- Holds a stepper motor on two guide rods inside a can of 66 mm bore, and keeps it central.
- All positions from the motor's axis, y up.
- Motor: 42.3 mm square, with a pilot 22 mm across and 2 mm high, and four M3 threads 4.5 mm deep on a 31 mm square.
- Guide rods: 6 mm, at (±26, 0), with M3 threads in their ends. They stand on the side away from the motor.
- A switch holder is fixed at (23.7, -14.9) by a 2.2 mm screw.
- Wires run past at x = 8 to 12, between 23 and 28 mm below the axis.
- The motor pulls away from the plate with up to 190 N.
- Dry inside; 20 a year.

The plate is a short beam: the motor pulls at its screws, 15.5 mm out, and the rods hold at 26 mm. Each side carries 95 N x 10.5 mm = 1,000 N mm.

I cut it flat by laser from 3 mm 6061-T6. The weakest section is beside the pilot hole, where 21.7 mm of width remains: 1,000 / 32.5 mm3 = 31 MPa, even without help from the motor's face. The thickness also covers the 2 mm pilot, and lets a 6 mm screw reach 3 mm into the motor.

The outline is a 65.4 mm disc, so the can centres it with 0.3 mm all round. Two flats, 44 mm apart, leave the wires their way past and still cover the motor's square. The pilot hole is 22.3 mm and does the centring; the M3 holes are 3.4 mm.

CAD program (build123d, mm):

```python
"""Motor plate."""

from build123d import *

M3_CLEAR = 3.4
GUIDE_Y = 26
CARRIER_ARM = 12.4
MICRO_T = 6.4  # case thickness
SWITCH_Y = 18
CAM_GAP = 8.7
RAIL_W = 5
MOUNT_D, MOUNT_FLATS, MOUNT_T = 65.4, 44, 3  # the motor plate, centred by the can; the leads pass its flats
MOTOR_PITCH = 31
MOTOR_PILOT = 22
SWITCH_Z = -CARRIER_ARM / 2 - CAM_GAP
RAIL_AT = (SWITCH_Y + (MICRO_T + RAIL_W) / 2, SWITCH_Z)
MOTOR_SCREWS = [(x * MOTOR_PITCH / 2, y * MOTOR_PITCH / 2) for x in (-1, 1) for y in (-1, 1)]
GUIDES = [(-GUIDE_Y, 0), (GUIDE_Y, 0)]

with BuildPart() as plate:
    with BuildSketch():
        Circle(MOUNT_D / 2)
        Rectangle(2 * MOUNT_D, MOUNT_FLATS, mode=Mode.INTERSECT)
        Circle(MOTOR_PILOT / 2 + 0.15, mode=Mode.SUBTRACT)
        with Locations(*MOTOR_SCREWS, *GUIDES):
            Circle(M3_CLEAR / 2, mode=Mode.SUBTRACT)
        with Locations(RAIL_AT):
            Circle(1.2, mode=Mode.SUBTRACT)
    extrude(amount=MOUNT_T)

result = plate.part
```
